A small lock bolt must slide but not turn while a finger nut is tightened on it. Design the washer that sits between the nut and the iron boss and holds the bolt's angle.

Take the boss face as datum. The bolt's M5 tail passes through and has a keyway 1.6 mm wide whose floor is 1.3 mm from the axis. The boss is 11 mm across, with a 3 mm wide notch that starts 3.4 mm from the axis, is open outward and is 3.5 mm deep. Seen from the nut, the notch lies a quarter turn anticlockwise from the keyway. The nut bears on a ring from 8 to 11 mm across, and a 7.6 mm spring presses inside that ring.

The clamping force reaches 490 N, and the bolt tries to turn with 0.25 N·m. The place is damp and oily. 4,000 a year.

One flat piece can do both jobs if a key points inward and a lug bends down. It is laser cut from 0.8 mm DC01 steel, which bends without cracking, then formed, tumbled and nickel plated against damp.

The disc is 11 mm across, like the boss, with a 5.2 mm hole. The key is 1.45 mm wide and stops 1.55 mm from the axis, 0.25 mm off the keyway's floor, so the bolt slides freely. At the keyway's mouth it carries about 250 / 2.5 = 100 N, or 86 MPa in shear. That is close to yield for this soft steel, so the key needs a test at full torque.

The lug is 2.8 mm wide and reaches 2 mm into the notch. Its inner face is 4.2 mm from the axis, so the 0.5 mm bend starts beyond the notch's edge and the washer lies flat. Reliefs 0.8 mm wide beside the lug let it bend without dragging the rim.

The part in CadQuery (millimetres):

```python
"""Key washer. Its key runs in the bolt's keyway, and its lug lies in the notch under the boss."""

import cadquery as cq

TAIL_HOLE_D = 5.2
WASHER_D, WASHER_T = 11, 0.8
KEY_W, KEY_TIP = 1.45, 1.55
LUG_W, LUG_L, LUG_Z, LUG_BEND, LUG_RELIEF, LUG_ROOT = 2.8, 2, 4.2, 0.5, 0.8, 3.4

washer = (
    cq.Workplane("XY")
    .circle(WASHER_D / 2)
    .circle(TAIL_HOLE_D / 2)
    .extrude(WASHER_T)
    .moveTo(0, -KEY_TIP - TAIL_HOLE_D / 4)
    .rect(KEY_W, TAIL_HOLE_D / 2)
    .extrude(WASHER_T)
    .moveTo(LUG_ROOT + WASHER_D / 2, 0)
    .rect(WASHER_D, LUG_W + 2 * LUG_RELIEF)
    .cutBlind(WASHER_T)
)

lug = (
    cq.Workplane("XZ")
    .moveTo(LUG_ROOT, 0)
    .lineTo(LUG_Z - LUG_BEND, 0)
    .tangentArcPoint((LUG_Z, -LUG_BEND), relative=False)
    .lineTo(LUG_Z, -LUG_L)
    .lineTo(LUG_Z + WASHER_T, -LUG_L)
    .lineTo(LUG_Z + WASHER_T, -LUG_BEND)
    .tangentArcPoint((LUG_Z - LUG_BEND, WASHER_T), relative=False)
    .lineTo(LUG_ROOT, WASHER_T)
    .close()
    .extrude(LUG_W / 2, both=True)
)

result = washer.union(lug)
```
